- Turns two hooks together by 30° to lock or free a centrifuge's lid.
- Positions are along the shaft from the machine's centre, left negative.
- Plain bearings for a 14 mm shaft sit at ±160 mm. The 5 mm thick steel hooks are fixed to it at ±140 mm.
- A gearmotor of 3 N m drives from the left. Its 8 mm output shaft reaches in to −175 mm and carries a 4 mm cross pin at −185 mm, which sticks out on one side to a radius of 7 mm. The gearmotor's bracket begins at −192 mm.
- The pin must push the hooks open and shut, yet have 90° free each way from its parked position. A user can then turn the hooks back by cord during a power failure, without turning the gearmotor.
- Both hooks must arrive together.
- Damp air, with occasional drips.
- One per machine, 3,000 a year.

A plain bar does nearly all of this. It is S355, sawn to 356 mm, drilled and milled at one end, and zinc plated once the hooks are welded on. S355 welds readily.

- **Diameter:** 14 mm, as the bearings ask. With all 3 N m passing between the hooks, the bar twists by 3,000 × 280 / (79,000 × 3,771) = 0.003 rad, or 0.16°. The hooks therefore arrive together.
- **Socket:** 8.2 mm bore, 16 mm deep. The gearmotor's shaft enters by 13 mm and turns freely in it.
- **Lap:** over the last 6 mm, everything is cut away except the part more than 2 mm to one side of the axis. Those 2 mm are half the pin's thickness, so the pin's flank meets the lap's face squarely after 90° either way. Between these positions the shaft can turn without moving the gearmotor.
- **Ends:** the left end stops 4 mm short of the gearmotor's bracket.

The model, in build123d:

```python
"""Lock shaft."""

from math import radians, tan
from build123d import *

X = Vector(1, 0, 0)
ADD = Mode.ADD
CUT = Mode.SUBTRACT
LOCK_D = 14
SHAFT_ENDS = (-188, 168)
SHAFT_SOCKET = 16
SHAFT_LAP = 6
DRIVE_D = 8
DRIVE_PIN = 4


def outline(points):
    """A face through corners (x, y) or (x, y, radius)."""
    face = Face(Wire.make_polygon([p[:2] for p in points]))
    face = face if face.normal_at().Z > 0 else Face(Wire.make_polygon([p[:2] for p in points[::-1]]))
    for x, y, radius in (p for p in points if len(p) > 2):
        face = face.fillet_2d(radius, [face.vertices().sort_by_distance((x, y, 0))[0]])
    return face


def oblong(x0, y0, x1, y1, *radius):
    return outline([(x, y, *radius) for x, y in ((x0, y0), (x1, y0), (x1, y1), (x0, y1))])


def pad(face, plane, start, end, mode=ADD, taper=0):
    """Extrudes a face of the plane from start to end along its normal."""
    face = plane.offset(start) * face
    return extrude(face if end > start else -face, abs(end - start), taper=taper, mode=mode)


def block(x0, x1, y0, y1, z0, z1, mode=ADD):
    return pad(oblong(x0, y0, x1, y1), Plane.XY, z0, z1, mode)


def rods(d, places, along, length, mode=ADD, taper=0):
    """Round posts from the places; a taper narrows them."""
    planes, end = [Plane(Vector(p), z_dir=along) for p in places], d / 2 - length * tan(radians(taper))
    add([Solid.make_cone(d / 2, end, length, p) if taper else Solid.make_cylinder(d / 2, length, p) for p in planes], mode=mode)


def holes(d, places, along, depth, taper=0):
    rods(d, places, along, depth, CUT, taper)


with BuildPart() as shaft:
    rods(LOCK_D, [X * SHAFT_ENDS[0]], X, SHAFT_ENDS[1] - SHAFT_ENDS[0])
    holes(DRIVE_D + 0.2, [X * SHAFT_ENDS[0]], X, SHAFT_SOCKET)
    block(SHAFT_ENDS[0], SHAFT_ENDS[0] + SHAFT_LAP, -LOCK_D, DRIVE_PIN / 2, -LOCK_D, LOCK_D, CUT)

result = shaft.part
```
